This is the backbone of a 43 kg robot that rides an overhead wire; 40 a year. Measured aft from the front axle and up from the wire, it carries two axles at 0 and 410, 35 up, in blocks with 42 mm spigots and four M4 on a 61 circle. The wheels, 86 across and 45 wide, run inside it. Pod hangers bear on its flanks, 70 apart, with M6 screws at 61 and 345, 50 and 72 up, which go into 16 mm bridges between the legs; each front hanger may bring 100 N m. Seen from the front, clamps need room on the right at 77 to 143 and 267 to 333, up to 18, and 5 mm hooks swing out left at 47.5 and 358.5, up to 38. On top, 85 up, sit a hood with 586 mm of room and, at 151, an M10 lifting eye. The hood has M4 screws at -40, 190, 220 and 471, 22 to either side, and a stop button at 260, whose nut needs a 32 mm hole. A head block's tongue lies in the front end, under four M6 screws at -81 and -67, 18 to either side. A bonding bar is held by two M4 screws through the left leg, at 197 and 213, 61 up, and a braid by one in the right leg at 213. The wire enters from below, and leads cross inside.

The wire comes in from below and the wheels run inside, so the section is a channel that is open downward: 70 wide, 120 high and 580 long. It is sawn from 6061-T6 channel and milled. Each pair of axle bores goes through both legs in one pass, which lines up the bearings.

Bending is small. Half the weight acting 61 mm from an axle makes 13 N m. If both front hangers' 100 N m bent the channel lengthwise too, the 213 N m would make about 12 MPa beside a clamp's notch, and 6061-T6 bears 240. Crossways, the bridges carry the hangers' moments from leg to leg. The 5 mm wall is set by the threads instead: an M4 screw of a bearing block gets seven turns in it.

The right leg has two notches, 66 mm long, for the clamps. The left leg has two 9 mm slits for the hooks, which leaves 2 mm on each side. Both stay below the hangers' screws, so neither cuts a leg through. Two 25 mm holes in each leg let leads cross from side to side.

The part in CadQuery (millimetres):

```python
"""Spine."""

import math
import cadquery as cq

CLEAR = {2: 2.4, 2.5: 2.9, 3: 3.4, 4: 4.5, 5: 5.5, 6: 6.6, 10: 11}
WIRE_Z = 30  # the conductor rides high in the hood, so that the whole mass hangs deep under it
SPINE_W, SPINE_T, SPINE_Z, SPINE_Y = 70, 5, (-5, 115), (-44, 536)
HEAD_SCREWS = [(x, y) for x in (-18, 18) for y in (-36, -22)]
EYE_Y, STOP_Y, STOP_HOLE, CROSSING_Y, CROSSING_Z, CROSSING_D = 196, 305, 32, (215, 279), 84, 25
MIDDLE, WHEELBASE = 250, 410
WHEEL_Y = (MIDDLE - WHEELBASE / 2, MIDDLE + WHEELBASE / 2)
WHEEL_RISE = 35
WHEEL_Z = WIRE_Z + WHEEL_RISE
BLOCK_BOSS = 42
BLOCK_PCD = 61
BLOCK_ANGLES = (60, 120, 240, 300)
HANGER_Y, HANGER_T = (106, 390), (20, 12)  # the front hangers carry the arms
NECK_SCREWS = (102, 80)
BRIDGE_T = 16
BOND_SCREWS = (-8, 8)
CARRIAGE_WALL = (56, 69)
BOND_BAR = (57, 26, 10)
CLAMP_NOTCH = (6, 72, 48)
JAW_T = 5
JAW_GAP = 3
JAW_SLIT = 9
JAW_SLIT_LEN = 78


def jaw_y(k):
    """The middle of a safety jaw, between a bridge and its wheel."""
    return HANGER_Y[k] + (2 * k - 1) * (BRIDGE_T / 2 + JAW_GAP + JAW_T / 2)


def clamp_span(k, notch):
    """The middle and the length, along the conductor, of a notch for a clamp."""
    return HANGER_Y[k] + (1 - 2 * k) * (HANGER_T[k] + notch[0] + notch[1]) / 2, notch[1] - notch[0]


def block_screws(y):
    """Around the axle at y, as (y, z)."""
    r = BLOCK_PCD / 2
    return [(y + r * math.sin(math.radians(a)), WHEEL_Z - r * math.cos(math.radians(a))) for a in BLOCK_ANGLES]


def hood_screws(front):
    return [(x, y) for x in (-22, 22) for y in ((5, MIDDLE - 15) if front else (MIDDLE + 15, SPINE_Y[1] - 20))]


def bond_screws(side=-1):
    """In a leg of the spine. The left two hold the bonding bar; the rear one of either leg takes the braid to its pod."""
    return [(MIDDLE + y, WIRE_Z + CARRIAGE_WALL[0] + BOND_BAR[2] / 2) for y in BOND_SCREWS[side > 0:]]


def spine_notches():
    """In the right leg, for the clamps."""
    height = CLAMP_NOTCH[2] - SPINE_Z[0] + 10
    notches = cq.Workplane("YZ", origin=(SPINE_W / 2, 0, 0))
    for middle, length in (clamp_span(k, CLAMP_NOTCH) for k in (0, 1)):
        notches = notches.union(
            cq.Workplane("YZ", origin=(SPINE_W / 2, middle, CLAMP_NOTCH[2] - height / 2))
            .rect(length, height)
            .extrude(-SPINE_T)
            .edges("|X")
            .fillet(9)
        ) if notches.solids().size() else (
            cq.Workplane("YZ", origin=(SPINE_W / 2, middle, CLAMP_NOTCH[2] - height / 2))
            .rect(length, height)
            .extrude(-SPINE_T)
            .edges("|X")
            .fillet(9)
        )
    return notches


def make_spine():
    """A channel astride the conductor: the datum of wheels, hangers and head.

    y runs aft from 45 ahead of the front axle, z up from 30 below the wire, and x to the right as seen from the front.
    """
    (low, top), (front, rear), half = SPINE_Z, SPINE_Y, SPINE_W / 2
    right = cq.Workplane("YZ", origin=(half, 0, 0))
    left = cq.Workplane("YZ", origin=(-half, 0, 0))
    roof = cq.Workplane("XY", origin=(0, 0, top))

    spine = (
        cq.Workplane("XZ", origin=(0, front, 0))
        .polyline([(-half, low), (SPINE_T - half, low), (SPINE_T - half, top - SPINE_T), (half - SPINE_T, top - SPINE_T),
                   (half - SPINE_T, low), (half, low), (half, top), (-half, top)])
        .close()
        .extrude(front - rear)
    )
    # through both legs
    for d, spots in (
        (BLOCK_BOSS, [(y, WHEEL_Z) for y in WHEEL_Y]),
        (4, [spot for y in WHEEL_Y for spot in block_screws(y)]),
        (CLEAR[6], [(y, z) for y in HANGER_Y for z in NECK_SCREWS]),
        (CROSSING_D, [(y, CROSSING_Z) for y in CROSSING_Y]),
    ):
        spine = spine.copyWorkplane(right).pushPoints(spots).circle(d / 2).cutBlind(-SPINE_W)
    spine = (
        spine
        .copyWorkplane(left).pushPoints(bond_screws()).circle(CLEAR[4] / 2).cutBlind(SPINE_T)
        .copyWorkplane(right).pushPoints(bond_screws(1)).circle(4 / 2).cutBlind(-SPINE_T)
        .cut(spine_notches())
        .copyWorkplane(left).pushPoints([(jaw_y(k), low) for k in (0, 1)])
        .slot2D(2 * JAW_SLIT_LEN, JAW_SLIT, 90).cutBlind(SPINE_T)
    )
    for d, spots in ((CLEAR[6], HEAD_SCREWS), (4, hood_screws(True) + hood_screws(False)), (CLEAR[10], [(0, EYE_Y)]), (STOP_HOLE, [(0, STOP_Y)])):
        spine = spine.copyWorkplane(roof).pushPoints(spots).circle(d / 2).cutBlind(-SPINE_T)
    return spine


result = make_spine()
```
